Each half of a tube furnace has its lining in a thin stainless tray, held inside a painted steel shell. Brackets on the tray's back clamp it to the shell's two middle ribs and so fix its place along the furnace.

- Tray: 1 mm 304 sheet with a flat back, up to 200 °C.
- Ribs: 2 mm steel plates square to that back, 75 mm either side of the furnace's middle. Their edge stands 6 mm off the tray.
- Each rib has an M5 thread 18 mm off the tray's back, 155 mm either side of the centreline.
- The tray's height must be adjustable by about 1 mm either way.
- Load: a filled tray weighs about 45 kg and may hang from four brackets alone, 45 × 9.81 / 4 = 110 N each.
- Room behind the tray: 51 mm.
- 320 a year.

A folded angle joins the two faces: a foot on the tray and a leg on the rib. I choose 304, the tray's own metal, because it spot welds to the tray, needs no paint at 200 °C, and carries less heat into the painted shell than carbon steel would.

The leg is 30 mm high and has a slot 5.5 mm wide and 7.5 mm tall for the M5 screw. It gives the height setting but holds the tray lengthways. No sliding fit is needed so near the middle: the tray grows only 75 × 16.5×10⁻⁶ × 180 = 0.22 mm at each rib.

The foot is 24 mm long and 30 mm wide, with 21 mm of flat beyond the bend for the welds. With the weld at mid-foot, 110 N × 12 mm on a 30 × 1.5 mm section gives 117 MPa. That is close to what 304 bears at 200 °C, so I would not go thinner. Laser cutting, one fold and tumbling make it.

The model, in CadQuery:

```python
"""Tray bracket."""

import cadquery as cq

SKIN = 1.5
CLEAR = {3: 3.4, 4: 4.5, 5: 5.5, 6: 6.6, 8: 9}
BRACKET_W = 30
BRACKET_FOOT = 24
BRACKET_H = 30
BRACKET_SCREW = 18

slot = CLEAR[5]
travel = 2
turn = 90

# The section of a folded sheet
bracket = (
    cq.Workplane("XZ")
    .polyline([
        (0, BRACKET_H),
        (0, 0),
        (BRACKET_FOOT, 0),
        (BRACKET_FOOT, SKIN),
        (SKIN, SKIN),
        (SKIN, BRACKET_H),
    ])
    .close()
    .extrude(BRACKET_W / 2, both=True)
)
bracket = bracket.edges(cq.selectors.NearestToPointSelector((SKIN, 0, SKIN))).fillet(SKIN)
bracket = bracket.edges("|Y and <X and <Z").fillet(2 * SKIN)

screw_slot = (
    cq.Workplane("YZ")
    .center(0, BRACKET_SCREW)
    .slot2D(travel + slot, slot, turn)
    .extrude(SKIN)
)

result = bracket.cut(screw_slot)
```
